When a 1.18 kg robot car meets a wall or chair leg at 1.14 m/s, this part has to absorb the 0.77 J and shield the front tyres, whose outer faces are 73.5 mm either side of the centreline. It sits on a flat metal nose that ends 68 mm ahead of the front axle. Four hexagon posts, 15 mm high and 4.7 mm across flats, stand on the nose: two at 44.5 mm ahead of the axle, ±9.5 mm from the centreline, and two at 60.5 mm, ±30.5 mm. Washers of 9 mm diameter are screwed down on their tops. At full lock a tyre reaches 43 mm ahead of the axle, about 51 mm from the centreline. Our die press cuts soft sheet up to 12 mm only; 3,000 cars a year.

EVA foam absorbs the knock and springs back. It is 15.5 mm thick on 15 mm posts, so the washers squeeze it by 0.5 mm before they seat, and it cannot rattle. That is too thick for the die press, so the outline is routed from sheet.

The bumper is 150 mm wide, 1.5 mm beyond the tyre on each side while the wheels point straight ahead. At full lock the tyre whose front turns outward, by 25°, reaches 83 mm from the centreline, so 8 mm of it stands past the foam, unshielded. The other, turned by 32°, swings its rear out to 84 mm, 9 mm past the foam. To shield both, the wings must reach 85.5 mm from the centreline, which makes the bumper 171 mm wide; their rear edge can stay 50 mm ahead of the axle, clear of the tyres. The foam's front edge stands up to 9 mm ahead of the metal nose, so foam meets the wall first. Whether that is enough for 0.77 J has to be tested, also with a chair leg against the tip of a lengthened wing, where no metal backs the foam. Behind, the edge sweeps forward toward the sides and keeps clear of the tyres at full lock, which leaves slim wings.

Three slots, 4.7 mm wide, take the posts between their flats: one for the rear pair and one for each front post. The slots' ends are slightly short and stretch over the posts, which holds the foam sideways.

CAD program (FreeCAD, mm):

```python
"""Bumper.

x points to the car's left, y to its rear, z up; the front axle lies at y = -138, and the foam rests on the nose at z = 0.
"""

import math

import FreeCAD as App
import Part
from FreeCAD import Vector

RIGHT, LEFT = -1, 1
SIDES = (RIGHT, LEFT)
POST_AF = 4.7
SHORT_POST = 15
BUMPER_ROWS = ((9.5, -182.5), (30.5, -198.5))


def pairs(*points):
    """Each point on the car's right and on its left."""
    return [(side * x, y) for x, y in points for side in SIDES]


BUMPER_SQUEEZE = 0.5  # the washers sink so far into the foam before they seat on the posts
BUMPER_T = SHORT_POST + BUMPER_SQUEEZE
BUMPER_OUTLINE = ((27.5, -172.5, 10), (62, -188.5, 5), (75, -188, 7), (75, -202, 6), (35, -211.2, 3), (32.5, -212.6, 3), (17, -215.5, 10), (8.5, -212.2, 3), (3, -213.3, 12))
BUMPER_SLOT_IN, BUMPER_SLOT_PAST = 9, 2.6  # inner end of the outer slots; a slot's end is stretched over its post


def outline(corners):
    """A face through the corners; the third number is that corner's radius."""
    points = [Vector(x, y, 0) for x, y, radius in corners]
    arcs = []
    for i, (x, y, radius) in enumerate(corners):
        corner = points[i]
        back = (points[i - 1] - corner).normalize()
        ahead = (points[(i + 1) % len(points)] - corner).normalize()
        inward = (back + ahead).normalize()
        half_angle = back.getAngle(ahead) / 2
        setback = radius / math.tan(half_angle)
        middle = corner + inward * (radius / math.sin(half_angle) - radius)
        arcs.append((corner + back * setback, middle, corner + ahead * setback))
    edges = []
    for i, (start, middle, end) in enumerate(arcs):
        edges.append(Part.LineSegment(arcs[i - 1][2], start).toShape())
        edges.append(Part.Arc(start, middle, end).toShape())
    return Part.Face(Part.Wire(edges))


def both_sides(half):
    return [*half, *[(-x, *rest) for x, *rest in reversed(half)]]


def slot(x, y, length, width):
    """A face with round ends, centred on x, y; the length is overall."""
    r = width / 2
    x1, x2 = x - length / 2 + r, x + length / 2 - r
    return Part.Face(Part.Wire([
        Part.LineSegment(Vector(x1, y - r, 0), Vector(x2, y - r, 0)).toShape(),
        Part.Arc(Vector(x2, y - r, 0), Vector(x2 + r, y, 0), Vector(x2, y + r, 0)).toShape(),
        Part.LineSegment(Vector(x2, y + r, 0), Vector(x1, y + r, 0)).toShape(),
        Part.Arc(Vector(x1, y + r, 0), Vector(x1 - r, y, 0), Vector(x1, y - r, 0)).toShape(),
    ]))


(inner_x, inner_y), (outer_x, outer_y) = BUMPER_ROWS
slot_out = outer_x + BUMPER_SLOT_PAST
up = Vector(0, 0, BUMPER_T)

bumper = outline(both_sides(BUMPER_OUTLINE)).extrude(up)
slots = [slot(0, inner_y, 2 * (inner_x + BUMPER_SLOT_PAST), POST_AF)]
for x, y in pairs(((BUMPER_SLOT_IN + slot_out) / 2, outer_y)):
    slots.append(slot(x, y, slot_out - BUMPER_SLOT_IN, POST_AF))
for face in slots:
    bumper = bumper.cut(face.extrude(up))

result = bumper
Part.show(result)
```
